- Outer side panel of a charging pedestal; it carries one car socket.
- Heights are from the ground, the rest from the panel's middle and outer face.
- Posts: 152 mm apart, with grooves 7 mm deep and 4.1 wide that also take a 2 mm seal.
- Below: base plate at 11 mm under a 2 mm gasket, with M5 threads at ±45, 14 behind the face. Above: top plate at 1,290, with a seal 2 mm thick when pressed.
- Lowered from above, it passes screw heads 70.5 mm from the middle, 13 mm or more behind the face.
- Socket at 950: barrel 58.2 across with a flat 22.1 above centre; screws of 3.5 on a 53 square; 16 light pipes of 3.5 on a 109 circle; four M3 standoffs at (±45.3, ±30.3). A 122 mm bezel covers these.
- Earth stud: M5, at 29.
- Plug force 100 N; braces hold the panel 84 mm above and below the socket, and a third at 463. Each sits on two M5 studs welded to the panel's back, 34.25 mm right and 35.75 left of the middle, seen from outside.
- Outdoors, IP54. Yearly: 1,500.

A weatherproof skin that also takes a plug's push suits 2 mm 5052 sheet: it folds well and resists corrosion under powder coat. Laser cutting makes its many holes without a die.

Over the 168 mm between braces, 100 N gives 4.2 N m. Beside the socket opening about 96 mm of sheet is left, so the stress is about 66 MPa, well under yield.

The sheet is 164 mm wide and laps 6 mm into each groove. It runs from 13 to 1,288 mm up, which leaves 2 mm for the seal at each end. A foot flange, 22 mm deep, is folded inward and bolts down from inside, so no fixing shows. Its ends taper by 9 mm to pass the screw heads on the way down.

The socket opening is 59 mm across and keeps the barrel's flat, so the socket fits only one way up. All holes round it fall under the bezel.

The model, in build123d:

```python
"""Fascia, seen from outside: x runs right from its middle, y up from the ground, z outward from its outer face. Heights named Z lie along y."""

from math import cos, radians, sin
from build123d import *

SHEET = 2  # of the aluminium panels; all sheet is bent on a radius of its thickness
CLEAR = {3: 3.4, 3.5: 3.9, 4: 4.5, 5: 5.5, 6: 6.6, 12: 14}  # clearance holes by thread
MAT_T = 3
BASE_T = 8
FOOT_Z = MAT_T + BASE_T
POST_X = 76
POST_TOP = 1290
PANEL_LAP = 6
PANEL_GAP = 0.5
FOOT_FLANGE, FOOT_TAPER, FOOT_SCREW_IN, FOOT_SCREW_PITCH = 22, 9, 14, 90
GASKET_FITTED = 2
FOOT_END = 1.5
PANEL_Z, PANEL_TOP = FOOT_Z + GASKET_FITTED, POST_TOP - GASKET_FITTED
PANEL_EARTH = (0, 29)
SOCKET_Z = 950
WELL_D = 51.8
WELL_FLAT = 18.9
SOCKET_WALL = 3
SOCKET_SCREW_PITCH = (53, 53)
LIGHTS = 16
RING_D = 109
STANDOFF_D = 4.2


def corners(pitch, at=(0, 0)):
    return [(at[0] + i * pitch[0] / 2, at[1] + k * pitch[1] / 2) for k in (-1, 1) for i in (-1, 1)]


def pair(pitch, y=0):
    return [(-pitch / 2, y), (pitch / 2, y)]


def polar(r, angle):
    return r * cos(radians(angle)), r * sin(radians(angle))


LIGHT_POINTS = [polar(RING_D / 2, k * 360 / LIGHTS) for k in range(LIGHTS)]
RING_SCREWS = corners(polar(RING_D, 1.5 * 360 / LIGHTS))


def flange(middle, outward, length, t, tip):
    """Bend and leg on a sheet that lies from z = -t to 0. The bend starts at middle and runs outward (degrees); the leg ends at z = tip."""
    out = Vector(*polar(1, outward))
    centre = t if tip > 0 else -2 * t
    with BuildPart() as solid:
        with BuildSketch(Plane((*middle, 0), x_dir=out, z_dir=out.cross(Vector(0, 0, 1)))):
            with Locations((0, centre)):
                Circle(2 * t)
                Circle(t, mode=Mode.SUBTRACT)
                Rectangle(2 * t, 2 * t, align=(Align.MIN, Align.MAX if tip > 0 else Align.MIN), mode=Mode.INTERSECT)
            with Locations((1.5 * t, (centre + tip) / 2)):
                Rectangle(t, abs(tip - centre))
        extrude(amount=length / 2, both=True)
    return solid.part


def discs(points, d):
    """Round holes, to be taken from a sketch."""
    with BuildSketch() as holes:
        with Locations(*points):
            Circle(d / 2)
    return holes.sketch


def span(x0, x1, y0, y1):
    with BuildSketch() as field:
        with Locations(((x0 + x1) / 2, (y0 + y1) / 2)):
            Rectangle(abs(x1 - x0), abs(y1 - y0))
    return field.sketch


def flatted(d, flat, z=0):
    """A circle with a flat at y = flat (below the middle if negative), at height z."""
    with BuildSketch(Plane.XY.offset(z)) as outline:
        Circle(d / 2)
        add(span(-d, d, flat, d if flat > 0 else -d), mode=Mode.SUBTRACT)
    return outline.sketch


def panel(seen):
    """A sheet that stands in the grooves of two posts, seen apart, with a foot flange that bolts to the base plate over a gasket."""
    bend, half = PANEL_Z + 2 * SHEET, seen / 2 - FOOT_END
    with BuildPart() as sheet:
        extrude(span(-seen / 2 - PANEL_LAP, seen / 2 + PANEL_LAP, bend + PANEL_GAP, PANEL_TOP), amount=-SHEET)
        extrude(span(-half, half, bend, bend + PANEL_GAP), amount=-SHEET)
        add(flange((0, bend), -90, 2 * half, SHEET, -FOOT_FLANGE))
        with BuildSketch(Plane.XZ.offset(-PANEL_Z)):  # the flange tapers, to pass the screw heads on the way down
            Polygon((half, -3 * SHEET), (half - FOOT_TAPER, -FOOT_FLANGE), (half, -FOOT_FLANGE), align=None)
            mirror(about=Plane.YZ)
        extrude(amount=-SHEET, dir=(0, -1, 0), mode=Mode.SUBTRACT)
        with Locations(*[Location((x, PANEL_Z, -FOOT_SCREW_IN), (90, 0, 0)) for x, _ in pair(FOOT_SCREW_PITCH)]):
            Cylinder(CLEAR[6] / 2, 4 * SHEET, mode=Mode.SUBTRACT)
    return sheet.part


with BuildPart() as fascia:
    add(panel(2 * POST_X))
    with BuildSketch(Pos(0, SOCKET_Z)):
        add(flatted(WELL_D + 2 * SOCKET_WALL + 1.2, WELL_FLAT + SOCKET_WALL + 0.6))
        add(discs(corners(SOCKET_SCREW_PITCH) + LIGHT_POINTS, CLEAR[4]))
        add(discs(RING_SCREWS, STANDOFF_D))
    extrude(amount=-SHEET, mode=Mode.SUBTRACT)
    extrude(discs([PANEL_EARTH], 5), amount=-SHEET, mode=Mode.SUBTRACT)

result = fascia.part
```
